The shoulder of a kitchen robot arm turns on the base and holds the next joint at right angles. Take the crossing of the two axes as the datum.

Below, it sits on a 76 mm output flange whose face is 92.5 mm down and whose turning seam is 103.5 mm down; eight M3 side screws enter 7.5 mm above the seam. The second joint is a cartridge that slides in from the front. Its seam lies 19 mm forward; it needs a 76 mm seat to 11 mm behind the seam and a 74.2 mm sealing bore behind that, and has M3 side threads 7.5 mm behind the seam. Its board reaches 54.6 mm behind the datum, and its cables need another 12 mm.

The upper arm's drum turns in front, from 16.2 mm forward. From about 60 mm off the second axis the arm comes back over the datum: its barrel, 72 mm across, is centred on the vertical axis when upright, and so reaches 36 mm behind it. The arm swings 130° each way. Peak torque is 107 N m. Outside diameters at both joints are 83 mm; at each, a silicone band 7 mm wide covers the screws, in a groove 0.5 mm deep. A lip seal 76 mm across is pressed into the lower seat, from 1 to 4 mm above the seam. Steam and splashes; 1,000 a year.

Two bored seats at right angles, joined by a hollow neck with no cover, point to a casting. I use A356, gravity die cast on a sand core and heat treated to T6, with 3 mm walls. The core leaves through the two open ends, so the back stays closed and needs no seal.

The drum's crowned back lies 70 mm behind the datum, which leaves room for cartridge and cables. The neck leans back to meet it and narrows from 83 to 66 mm. In front it is scooped to 6.5 mm behind the vertical axis, above a sloping shelf, so that the arm's barrel can swing past.

Just under the drum the neck is about 50 × 66 mm. Its section modulus of about 7,800 mm³ gives some 14 MPa at 107 N m.

Both seats are bored after casting. The foot has eight countersunk screw holes. The drum has seven, because no driver reaches the place that faces the scoop.

The part in CadQuery (millimetres):

```python
"""Shoulder."""

import math
import cadquery as cq

SHOULDER_HEIGHT = 240.5
SEAM = 137  # of the roll joint, from the base
PITCH_BAND = 11.5  # middle of the pitch joint's band, from the roll axis
EDGE, GAP = 0.3, 0.5
CLEARANCE = {2: 2.2, 2.5: 2.7, 3: 3.2, 4: 4.3}
SUNK_HEAD = 2.24
SUNK_BY = 0.1


class LARGE:
    seat, band_at, band, side_screw = 76, 7.5, 7, (3, 8)
    face = 11
    rear = seat - 2
    seal_bore = rear + 0.2


RING_SCREWS = 8
LAND = 11
SEAT_END = 15
LEDGE = 2
GROOVE = 0.5
LIP = 0.7


class SHOULDER:
    """A knuckle: it stands on a roll output and holds a pitch cartridge."""
    drum, barrel, back, crown, edge = 41.5, 41.5, 70, 5, 26
    lean, waist, full = (28, 92, 3), (33, 92, 48), 2.4
    throat, shelf, slope, camber = -6.5, 64, 14, (9, 6.5)
    scoop, soft, blend, wall = 26, 22, 19, 3
    seam = SHOULDER_HEIGHT - SEAM
    pitch_frame = cq.Location((PITCH_BAND + LARGE.band_at, 0, 0), (0, 1, 0), 90)
    roll_frame = cq.Location((0, 0, -seam))
    lip_end = -LARGE.band_at + LARGE.band / 2 + LIP
    mouth = PITCH_BAND - LARGE.band / 2
    foot = seam - LARGE.band_at - LARGE.band / 2


def steps(z, *rows):
    """Corners (radius, z) of a stepped face that runs down from z; a row is (diameter, z at its end), or a cone (diameter, z, diameter there)."""
    corners = []
    for d, end, *cone in rows:
        corners += [c for c in ((d / 2, z), ((cone or [d])[0] / 2, end)) if c not in corners]
        z = end
    return corners


def spin(corners, at):
    """A solid turned about the Z of a place, closed to the axis."""
    profile = [(0, corners[0][1]), *corners, (0, corners[-1][1])]
    return cq.Workplane("XZ").polyline(profile).close().revolve(360, (0, 0, 0), (0, 1, 0)).val().moved(at)


def round_of(d, z, count=RING_SCREWS):
    """Places round a cylinder; each Z points out of the work."""
    return [cq.Location((0, 0, 0), (0, 0, 1), 360 * i / count) * cq.Location((d / 2, 0, z), (0, 1, 0), 90) for i in range(count)]


def ease(t):
    t = min(max(t, 0), 1)
    return t * t * (3 - 2 * t)


def joined(a, b, size):
    """Two bodies, given by their distances, joined with a fillet of that size."""
    return min(a, b) - (max(size - abs(a - b), 0) ** 3 / (6 * size * size) if size > 0.01 else 0)


def trimmed(a, b, size):
    """What two bodies share, with the edge rounded."""
    return -joined(-a, -b, size)


def outside_skin(k, x, y, z):
    """How far a point lies outside a link: the neck is scooped, filleted to the drum, and both are closed by the crowned back."""
    lean, slim = k.lean[0] * ease((z + k.lean[1]) / (k.lean[1] - k.lean[2])), ease((z + k.waist[1]) / (k.waist[1] - k.waist[2]))
    deep, wide, n = k.barrel + lean / 2, k.barrel + (k.waist[0] - k.barrel) * slim, 2 + (k.full - 2) * slim
    u, v = abs(x + lean / 2) / deep, max(abs(y) / wide, 1e-6)
    size = (u ** n + v ** n) ** (1 / n)
    neck = (size - 1) * size ** (n - 1) / math.hypot(u ** (n - 1) / deep, v ** (n - 1) / wide)
    across, slope = (y / k.barrel) ** 2, math.radians(k.slope)
    shelf = (z + k.shelf + k.camber[1] * across) * math.cos(slope) + (x - k.throat) * math.sin(slope)
    neck = trimmed(trimmed(neck, joined(x - k.throat + k.camber[0] * across, shelf, k.scoop), k.soft), z, 10)
    radius = math.hypot(y, z)
    both = joined(radius - k.drum, neck, k.blend * ease(4 * (k.mouth - x) / k.drum))
    return trimmed(both, k.crown * ease(radius / k.drum / 1.5) - k.back - x, k.edge * ease((z + k.lean[1]) / (k.lean[1] - k.drum / 2)))


def on_skin(k, start, way):
    """Where a line from inside a link leaves it."""
    (x, y, z), (u, v, w) = start.toTuple(), way.toTuple()
    gap = lambda t: outside_skin(k, x + t * u, y + t * v, z + t * w)
    low = high = 0
    a = b = gap(0)
    while b < 0:
        low, high = high, high + max(-0.8 * b, 0.3)
        a, b = b, gap(high)
    return start + way * (high - b * (high - low) / (b - a))


def section_lines(k, count=84, fine=600):
    """Back and throat point of each section: they fan from the drum's mouth round the throat, then run level down the barrel."""
    top = (k.drum + k.shelf + (k.mouth - k.throat) * math.tan(math.radians(k.slope))) / 2
    middle, lines = cq.Vector(k.mouth, 0, 0), []
    for i in range(fine + 1):
        turn = math.pi / 2 * (1 - (1 - min(i / fine / 0.6, 1)) ** 2)
        pivot = cq.Vector(k.mouth, 0, -top - (k.foot - top) * (max(i / fine - 0.3, 0) / 0.7) ** 3)
        way = cq.Vector(-math.sin(turn), 0, math.cos(turn))
        start = pivot + way * (middle - pivot).dot(way)
        lines.append((on_skin(k, start, way), on_skin(k, start, way * -1)))
        middle = (lines[-1][0] + lines[-1][1]) * 0.5
    run = [0]
    for p, q in zip(lines, lines[1:]):
        back = (p[0] - q[0]).Length * (1 + 1.5 * ease(p[0].z / k.drum / 2 + 0.5))
        run.append(run[-1] + math.hypot(back, 1.3 * (p[1] - q[1]).Length))
    for j in range(count):
        length = run[-1] * j / (count - 1)
        i = min(sum(at <= length for at in run), fine)
        part = (length - run[i - 1]) / (run[i] - run[i - 1])
        yield [p + (q - p) * part for p, q in zip(lines[i - 1], lines[i])]


def lofted(halves):
    rows = [half + [cq.Vector(p.x, -p.y, p.z) for p in half[::-1]] for half in halves]
    skin = cq.Face.makeSplineApprox([row[5:] + row[:6] for row in rows], tol=0.1, minDeg=3, maxDeg=3)
    ends = [e for e in skin.Edges() if (e.startPoint() - e.endPoint()).Length < 0.001]
    caps = [cq.Face.makeFromWires(cq.Wire.assembleEdges([e])) for e in ends]
    return cq.Solid.makeSolid(cq.Shell.makeShell([skin, *caps]))


def hull(k, count=36):
    """A link's outer body and the room inside it, each one loft through the same sections."""
    outer, inner, lines = [], [], list(section_lines(k))
    turns = [math.pi * (i + 0.5) / count for i in range(count)]
    for j, (back, throat) in enumerate(lines):
        middle = (back + throat) * 0.5
        outer.append([on_skin(k, middle, ((back - middle) * math.cos(t) + cq.Vector(0, 0.9 * k.drum * math.sin(t), 0)).normalized()) for t in turns])
        row = []
        for p in outer[-1]:
            x, y, z = p.toTuple()
            n = cq.Vector(*(outside_skin(k, x + u, y + v, z + w) - outside_skin(k, x - u, y - v, z - w)
                            for u, v, w in ((1, 0, 0), (0, 1, 0), (0, 0, 1)))).normalized()
            row.append(p - cq.Vector(n.x * (j > 0), n.y, n.z * (j < len(lines) - 1)) * k.wall)
        inner.append(row)
    return lofted(outer), lofted(inner)


def cartridge_rim(s, radius, end):
    """The end of a link round a cartridge, with the groove of its band."""
    return steps(end, (2 * radius, s.band / 2 - s.band_at), (2 * (radius - GROOVE), -s.band / 2 - s.band_at))


def cartridge_seat(s, end):
    return steps(end, (s.seat + 2 * EDGE, end - EDGE, s.seat), (s.seat, -LAND), (s.seal_bore + 2 * EDGE, -LAND - EDGE, s.seal_bore), (s.seal_bore, -SEAT_END - 0.5))


def output_rim(s, radius):
    """The end of a link round a roll joint's output flange."""
    return steps(s.band_at + s.band / 2, (2 * (radius - GROOVE), s.band_at - s.band / 2), (2 * radius, GAP / 2))


def output_seat(s, bore, web, end):
    return steps(s.face + web, (bore, s.face), (s.seat, end + EDGE), (s.seat, end, s.seat + 2 * EDGE))


def band_hole(s, radius, place):
    """A hole for a countersunk screw through the band's groove."""
    m = s.side_screw[0]
    d, depth, sink = CLEARANCE[m], radius - s.seat / 2 + 0.5, round(SUNK_HEAD * m + 2 * SUNK_BY, 2)
    wall = steps(0.02, (sink + 0.04, (d - sink) / 2, d), (d, -depth))
    profile = [(0, 0.2), (wall[0][0], 0.2), *wall, (0, -depth - 0.3 * d)]
    return cq.Workplane("XZ").polyline(profile).close().revolve(360, (0, 0, 0), (0, 1, 0)).val().moved(place)


def link_room(k, s, inner):
    """The cored room of a link, which ends at the ledges and the web."""
    ledge = [(k.drum + 2, 0), (k.drum + 2, -SEAT_END - 7), (s.rear / 2 - 0.3, 0.6 - SEAT_END)]
    web = [(s.seat / 2 - 2.5, s.face + LEDGE - 0.5), (k.barrel + 2, s.face + LEDGE + 8), (k.barrel + 2, 0)]
    room = cq.Workplane(obj=inner).cut(spin(ledge, k.pitch_frame)).cut(spin(web, k.roll_frame))
    return max(room.solids().vals(), key=lambda solid: solid.Volume())


k, s = SHOULDER, LARGE

body, inner = hull(k)
link = (
    cq.Workplane(obj=body)
    .union(spin(cartridge_rim(s, k.drum, k.lip_end), k.pitch_frame))
    .union(spin(output_rim(s, k.barrel), k.roll_frame))
    .cut(spin(cartridge_seat(s, k.lip_end), k.pitch_frame))
    .cut(spin(output_seat(s, s.seat - 4, LEDGE + 0.5, GAP / 2), k.roll_frame))
    .cut(link_room(k, s, inner))
)

for place in round_of(2 * (k.drum - GROOVE), -s.band_at)[1:]:  # none in the throat, where no driver reaches
    link = link.cut(band_hole(s, k.drum, k.pitch_frame * place))
for place in round_of(2 * (k.barrel - GROOVE), s.band_at):
    link = link.cut(band_hole(s, k.barrel, k.roll_frame * place))

result = link
```
